This is the fixed foot of a six-axis robot arm. The datum is the centre of the floor face, with x forward, y left and z up.

- Stand: four M10 screws at 45° and two 8 mm pins at the sides, all on a 150 mm circle.
- Top, z 167: a collar with a 198 mm register 5 mm deep, twelve M6 screws on a 160 mm circle starting 15° from x, and an 8 mm dowel at y 86.
- A drive hangs through the top: 123 mm across down to z 146, 102 mm down to z 75.
- Rear, x −152: a connector plate 126 wide and 150 high, centred at z 80. Its M4 screws are at (y, z) −55/12, −55/148, −4/12, −4/148, −57/80, 58/35 and 58/125. Connectors reach 37 mm inward, within y −36 to 45 and z 28 to 132.
- Loads: 340 N m of tilt, 705 N m of twist in a crash stop.
- Indoors, often moved; 150 a year.

A round drive from above and a flat connector plate behind call for a hollow cone with a box on its back. At 150 a year that is a sand casting in A356, laid on its side round one core. The box's roof and floor fall 1.5° from the middle so that the pattern draws.

The cone grows from 184 mm at the floor to 204 mm under the collar, with a wall of about 7 mm. Metal is added where screws bite. The floor ring is 22 mm thick for M10 threads 15 mm deep. In tilt, the two far screws carry about 340 / 0.145 / 2 = 1.2 kN each. The top ring leaves a 136 mm mouth, which clears the 123 mm drive.

The box has a heavier rim, 14 mm deep, for the plate's M4 threads, and meets the cone in a 16 mm radius. Only foot, top, register, rear face and holes are machined. The cut edge of the foot is broken by 1 mm for the hands that carry it.

The model, in build123d:

```python
"""Base."""

import math
from collections import namedtuple
from functools import cache
from build123d import *

UP = (0, 0, 1)
DOWN = (0, 0, -1)
AHEAD = (1, 0, 0)
BACK = (-1, 0, 0)
CAST_WALL = 6
DRAFT = 1.5
LEAD_IN = 0.5  # chamfer of bores and spigots
BREAK, CAST_BREAK = 0.4, 1  # off a cut edge that a hand meets, and off one between a cut face and a cast skin
SLIP = 0.03
PIN_GRIP = 0.02
PITCH = {3: 0.5, 4: 0.7, 5: 0.8, 6: 1, 8: 1.25, 10: 1.5}


def facing(at, way):
    """A place at a point, with its z along way."""
    return Location(Plane(at, x_dir=UP if way[0] else AHEAD, z_dir=way))


def bolt_circle(place, pcd, count, start=0):
    return [place * Rot(0, 0, start + 360 * k / count) * Pos(pcd / 2, 0, 0) for k in range(count)]


def outline(corners, plane=Plane.XY):
    """A face through corners (u, v) or (u, v, radius)."""
    wire = Wire.make_polygon([(c[0], c[1], 0) for c in corners])
    face = Face(wire)
    for u, v, radius in (c for c in corners if len(c) > 2):
        face = face.fillet_2d(radius, [min(face.vertices(), key=lambda p: math.hypot(p.X - u, p.Y - v))])
    return plane * face


def slab(face, start, end, way):
    """The face drawn out along way, from start to end."""
    return Solid.extrude(face.moved(Location(Vector(way) * start)), Vector(way) * (end - start))


def spun(corners, place=Location()):
    """A solid of revolution about z, through corners (r, z) or (r, z, radius)."""
    return place * Solid.revolve(outline(corners, Plane.XZ), 360, Axis.Z)


def block(x0, x1, y0, y1, z0, z1):
    return Solid.make_box(x1 - x0, y1 - y0, z1 - z0, Plane((x0, y0, z0)))


def rim_break(d, z, half=180, way=1):
    """What a chamfer takes off a lower edge of diameter d, for half degrees to each side of x; way: -1 in a bore."""
    near, far = d / 2 - way * CAST_BREAK, d / 2 + way * CAST_BREAK
    return Rot(0, 0, -half) * Solid.revolve(outline([(near, z), (far, z), (far, z + 2 * CAST_BREAK)], Plane.XZ), 2 * half, Axis.Z)


def fall(length, angle=DRAFT):
    return length * math.tan(math.radians(angle))


Holes = namedtuple("Holes", "kind d depth places above mouth", defaults=[0, 0])


def hole_profile(h):
    r = h.d / 2
    mouth = [(r + h.mouth, 0), (r, -h.mouth)] if h.mouth else [(r, h.above)]
    if h.kind == "tap":
        core = r - PITCH[h.d] / 2
        return [*mouth, (r, -h.depth), (core, -h.depth), (core, -h.depth - 3 * PITCH[h.d]), (0, -h.depth - 3 * PITCH[h.d])]
    if h.kind == "bore":
        return [(r + LEAD_IN, 0), (r, -LEAD_IN), (r, -h.depth), (0, -h.depth)]
    if h.kind == "sink":
        cone = 1.12 * round(h.d - 0.4) + 0.1
        return [(cone, h.above + 0.01), (cone, 0), (r, r - cone), (r, -h.depth), (0, -h.depth)]
    return [*mouth, (r, -h.depth), (0, -h.depth)]


def drill(*rows):
    """Cuts rows of holes from the part that is being built."""
    for h in rows:
        side = hole_profile(h)
        cutter = spun([(0, side[0][1]), *side])
        add([at * cutter for at in h.places], mode=Mode.SUBTRACT)


FOOT_D, NECK_D = 184, 204
COLLAR_D = 244
COLLAR_LOW = 162
BOX_BACK, BOX_W, BOX_TOP, BOX_BLEND = 152, 130, 158, 16
DOWELS = {3: 8, 4: 8, 5: 12, 8: 20}  # diameter and length; each is pressed into its link by half
BASE_TOP, BASE_SPIGOT, BASE_FLOOR, BASE_MOUTH, BASE_DRAIN = 167, 198, 22, 136, 112
COLLAR_PCD = 160
FOOT_PCD, FOOT_ARC = 150, 132  # the foot is round for so many degrees to each side, as far as the box's blend
COLLAR_DOWEL = Pos(0, COLLAR_PCD / 2 + 6, BASE_TOP)
PLATE_AT = facing((-BOX_BACK, 0, (BOX_TOP + 2) / 2), BACK)  # its x is up, its y is left
PLATE_SCREWS = [Pos(u, v, 0) for u in (-68, 68) for v in (-55, -4)] + [Pos(0, -57, 0), Pos(-45, 58, 0), Pos(45, 58, 0)]
BASE_HOLES = [
    Holes("tap", 6, 17, bolt_circle(Pos(0, 0, BASE_TOP), COLLAR_PCD, 12, 15)), Holes("ream", 8 - PIN_GRIP, DOWELS[8] / 2 + 0.5, [COLLAR_DOWEL]),
    Holes("tap", 10, 15, bolt_circle(facing((0, 0, 0), DOWN), FOOT_PCD, 4, 45), mouth=BREAK),
    Holes("ream", 8, 12, bolt_circle(facing((0, 0, 0), DOWN), FOOT_PCD, 2, 90), mouth=BREAK),
    Holes("tap", 4, 8, [PLATE_AT * at for at in PLATE_SCREWS])]


def cone_r(z):
    return (FOOT_D + (NECK_D - FOOT_D) * z / COLLAR_LOW) / 2


def box_section(inset, side, radius):
    """The connector box seen from behind; its roof and floor fall away from the middle by the draft."""
    half, low, high = BOX_W / 2 - side, inset, BOX_TOP + 2 - inset
    return outline([(0, low), (half, low + fall(half), radius), (half, high - fall(half), radius), (0, high), (-half, high - fall(half), radius), (-half, low + fall(half), radius)], Plane.YZ)


def base_blank(stock=0):
    low, high = -2 * BOX_BLEND, BASE_TOP + 2 * BOX_BLEND
    blank = (spun([(0, low), (cone_r(low), low), (cone_r(high), high), (0, high)]) + slab(box_section(1, 0, 9), 30, BOX_BACK + stock, BACK)).solid()
    seam = blank.edges().filter_by(lambda e: e.center().X < 0 < e.center().Z < BASE_TOP and math.hypot(e.center().X, e.center().Y) < cone_r(e.center().Z) + 0.5)
    return blank.fillet(BOX_BLEND, seam) & block(-200, 200, -200, 200, -stock, BASE_TOP + stock)


def base_room(past=1):
    inner = lambda z: cone_r(z) - CAST_WALL - 1
    pot = spun([(0, -past), (BASE_DRAIN / 2, -past), (BASE_DRAIN / 2, BASE_FLOOR, 4), (inner(BASE_FLOOR), BASE_FLOOR + 2, 6), (inner(139), 139, 6), (BASE_MOUTH / 2, 145, 4), (BASE_MOUTH / 2, BASE_TOP + past), (0, BASE_TOP + past)])
    wide = slab(box_section(1 + CAST_WALL + 1, CAST_WALL + 1, 6), 110, BOX_BACK - 14, BACK)
    return pot + slab(box_section(24, 13, 10), 40, BOX_BACK + past, BACK) + wide.fillet(3, [e for end in (0, -1) for e in wide.faces().sort_by(Axis.X)[end].edges()])


@cache
def make_base():
    with BuildPart() as base:
        add(base_blank())
        chamfer(base.faces().sort_by(Axis.X)[0].edges(), CAST_BREAK)
        add([base_room(), rim_break(FOOT_D, 0, FOOT_ARC), rim_break(BASE_DRAIN, 0, way=-1)], mode=Mode.SUBTRACT)
        r = (BASE_SPIGOT - 2 * SLIP) / 2
        revolve(outline([(r, COLLAR_LOW - 0.5), (COLLAR_D / 2, COLLAR_LOW - 0.5), (COLLAR_D / 2, BASE_TOP), (r - LEAD_IN, BASE_TOP), (r, BASE_TOP - LEAD_IN)], Plane.XZ), Axis.Z, mode=Mode.SUBTRACT)
        drill(*BASE_HOLES)
    return base.part


result = make_base()
```
